The nose of a toy blaster has three fins, and a trim ring is to run between them. We want it as three equal pieces that a child can push on from the front without tools, and that stay on when the toy is dropped or grabbed.

Datum: the jet's axis, Z forward along it, bearings from the segment's middle.
- Fins: at ±60°, 4 mm thick, reaching out to radius 19.6.
- Ledges: beside each fin, out to 4.8 mm from its centreline, facing forward at Z 75.5.
- In each ledge, against the fin: a slot 1.5 wide, radius 14.7 to 17.1. At Z 70.3 it opens into a room that reaches 0.7 mm under the fin and back to Z 67.8.
- Keep within radius 19.5 and behind Z 89.

It carries no working load. Sun and water; 150,000 a year.

Since nothing loads it, the segment can hold itself with two snaps moulded at its ends.

It is an arc in ABS, radius 13.8 to 18 mm and 7.5 mm thick, whose ends lie flat on the ledges, 0.1 mm clear of the fins. From each end a tongue 0.9 mm thick goes down the slot. Its barb springs under the fin at Z 70.2, with 0.1 mm of play, and hooks about 0.45 mm. The tongue is 5.3 mm long up to the barb, so going in strains it by some 2%. That is acceptable for a snap that is made once, though not for frequent removal.

A groove from behind cores the arc to walls of about 1.4 mm and a 1.5 mm face, which keeps sink marks off the front. The front edges have a 0.5 mm chamfer. The mould parts at the back face, and the cavity reaches past it to form the two barbs, so no slide is needed. For that, the arc's ends are set back to 2.1 mm from the fins' centrelines, where the tongues' faces stand at 2.05 mm. Right against the fins, at 2 mm, the ends would stand 0.05 mm proud of the tongues, and catch that steel as the mould opens.

The model, in build123d:

```python
"""Ring segment. A third of the white ring, cored from behind. Its ends lie on the fins' ledges, and snap into them."""

import math
from build123d import *

THIN_WALL = 1.5
DRAFT = 1
FIT_DRAFT = 0.6  # degrees, on the sides of the arc and its groove
SLIP = 0.1  # gap at a tongue's inner and outer edges, and from the arc's ends to the fins; half of it from tongue to fin
BARB = 0.5  # how far a snap stands over its edge
SEGMENT_X = (75.5, 83)
SEGMENT_R = (13.8, 18)
FIN_HALF = 2
SEGMENT_CATCH = 70.2
TENON_R = (14.7, 17.1)
TENON_T = 0.9
ALONG_X = Plane.YZ  # plans in (Y, Z), heights along +X


def polar(r, angle, about=(0, 0)):
    return (about[0] + r * math.cos(math.radians(angle)), about[1] + r * math.sin(math.radians(angle)))


def turned(points, angle, to=(0, 0)):
    """Corners turned about the origin, then moved."""
    c, s = math.cos(math.radians(angle)), math.sin(math.radians(angle))
    return [(to[0] + x * c - y * s, to[1] + x * s + y * c, *rest) for x, y, *rest in points]


def outline(points):
    """A face from corners (x, y) or (x, y, radius)."""
    if not isinstance(points, list):
        return points
    ring = list(points)
    if sum(a[0] * b[1] - a[1] * b[0] for a, b in zip(ring, ring[1:] + ring[:1])) < 0:
        ring.reverse()
    turns = []
    for before, here, after in zip(ring[-1:] + ring[:-1], ring, ring[1:] + ring[:1]):
        p, radius = Vector(*here[:2]), here[2] if len(here) > 2 else 0
        a, b = Vector(*before[:2]) - p, Vector(*after[:2]) - p
        half = math.radians(a.get_angle(b)) / 2
        run = min(radius / math.tan(half), *(v.length * (0.48 if len(o) > 2 and o[2] else 0.9) for v, o in ((a, before), (b, after))))
        a, b = a.normalized(), b.normalized()
        turns.append([p + a * run, p + (a + b).normalized() * (run * (1 - math.sin(half)) / math.cos(half)), p + b * run] if run > 0.01 else [p])
    arcs = [Edge.make_three_point_arc(*t) for t in turns if len(t) == 3]
    return Face(Wire([*arcs, *(Edge.make_line(a[-1], b[0]) for a, b in zip(turns, turns[1:] + turns[:1]))]))


def rect(x0, x1, y0, y1, radius=0):
    return [(x0, y0, radius), (x1, y0, radius), (x1, y1, radius), (x0, y1, radius)]


def sector(r0, r1, start, end, about=(0, 0)):
    arc = lambda r: Edge.make_three_point_arc(*(polar(r, a, about) for a in (start, (start + end) / 2, end)))
    face = Face(Wire([arc(r1), arc(r0), *(Edge.make_line(polar(r0, a, about), polar(r1, a, about)) for a in (start, end))]))
    return face if face.normal_at().Z > 0 else -face


def union(*plans, less=()):
    face = outline(plans[0]).fuse(*map(outline, plans[1:])) if plans[1:] else outline(plans[0])
    return (face.cut(*map(outline, less)) if less else face).clean().faces()[0]


def slab(plan, z0, z1, lean=DRAFT, edge=0, blend=0, at=Plane.XY):
    """A plan extruded from z0, where it is true, to z1, with its sides drafted by lean; edge chamfers the far end and blend rounds it."""
    way = 1 if z1 > z0 else -1
    solid = extrude(outline(plan).moved(Pos(0, 0, z0)), amount=abs(z1 - z0), dir=(0, 0, way), mode=Mode.PRIVATE).solid()
    if lean:
        solid = solid.draft([f for f in solid.faces() if abs(f.normal_at().Z) < 0.5], Plane((0, 0, z0), z_dir=(0, 0, way)), lean)
    if edge or blend:
        far = min(solid.faces(), key=lambda f: abs(f.center().Z - z1)).edges()
        solid = solid.chamfer(edge, None, far) if edge else solid.fillet(blend, far)
    return solid.moved(at.location)


def within(solid, *limits):
    """What of a solid lies inside all the limits."""
    for limit in limits:
        solid = Compound(solid.intersect(limit).solids())
    return solid


def pad(plan, z0, z1, lean=DRAFT, clip=None, **more):
    solid = slab(plan, z0, z1, lean, **more)
    add(within(solid, clip) if clip else solid)


def pocket(plan, z0, z1, lean=DRAFT, clip=None, **more):
    solid = slab(plan, z0, z1, lean, **more)
    add(within(solid, clip) if clip else solid, mode=Mode.SUBTRACT)


end = FIN_HALF + SLIP  # keeps the arc's ends behind the tongues' faces, so that the steel that forms the barbs can draw forward
plan = union(sector(*SEGMENT_R, -58, 58), less=[turned(rect(0, 30, -end, end), way * 60) for way in (1, -1)])
back, face, tip = SEGMENT_X[0], -FIN_HALF - SLIP / 2, SEGMENT_CATCH - 1.6
tenon = slab([(face, back), (face, SEGMENT_CATCH), (face + BARB, SEGMENT_CATCH), (face + BARB, SEGMENT_CATCH - 0.3), (face - SLIP, tip), (face - TENON_T, tip),
              (face - TENON_T, back)], TENON_R[0] + SLIP, TENON_R[1] - SLIP, 0, at=ALONG_X).rotate(Axis.Z, 60)
with BuildPart() as segment:
    pad(plan, *SEGMENT_X, FIT_DRAFT, edge=0.5)
    add([tenon, tenon.mirror(Plane.XZ)])
    pocket(sector(SEGMENT_R[0] + 1.35, SEGMENT_R[1] - 1.35, -44, 44), back, SEGMENT_X[1] - THIN_WALL, FIT_DRAFT)

result = segment.part
```
